We need the foot of an X-ray stand's column, 120 a year. The column is a steel box tube, 300 mm wide and 200 mm deep with 5 mm walls, standing upright on the middle of the foot and joined to it for good. Below is a level concrete floor that takes M12 anchors.

All loads are about the column's centre. The stand and people leaning on it press down with 5.2 kN. The arm hangs forward, across the column's 200 mm depth, and tips it with up to 1.6 kN m. Sideways it is 0.5 kN m. The installer drills and tightens the anchors with the column already standing, so leave him room beside it. Dry indoor room, floor mopped daily.

The foot has to spread a tipping moment into the floor. I make it 560 × 440 mm, so its front edge lies 220 mm from the column's centre. The weight then gives back 5.2 × 0.22 = 1.14 kN m. The other 0.46 kN m pulls on the two rear anchors, 400 mm from that edge: about 0.6 kN each.

Bending sets the thickness. If the front edge takes the whole 6.3 kN, 120 mm ahead of the column, a strip as wide as the column sees 105 MPa at 12 mm. At 8 mm it would reach the 235 MPa yield of S235.

The plate is laser-cut with all its holes and welded to the tube, then painted. Four 14 mm holes lie 40 mm in from the edges, which leaves 80 to 90 mm beside the column for the drill. The 260 × 160 mm opening inside the column's outline saves nearly 4 kg.

The model, in build123d:

```python
"""Base plate."""

from build123d import *

def corners(half_x, half_y, centre=(0, 0)):
    return [(centre[0] + i * half_x, centre[1] + j * half_y) for j in (-1, 1) for i in (-1, 1)]


COLUMN_W = 300
COLUMN_D = 200
BASE_W, BASE_D, BASE_T = 560, 440, 12
ANCHORS = corners(BASE_W / 2 - 40, BASE_D / 2 - 40)  # for M12 floor anchors

with BuildPart() as plate:
    with BuildSketch():
        RectangleRounded(BASE_W, BASE_D, 30)
        RectangleRounded(COLUMN_W - 40, COLUMN_D - 40, 20, mode=Mode.SUBTRACT)
        with Locations(ANCHORS):
            Circle(7, mode=Mode.SUBTRACT)
    extrude(amount=BASE_T)

result = plate.part
```
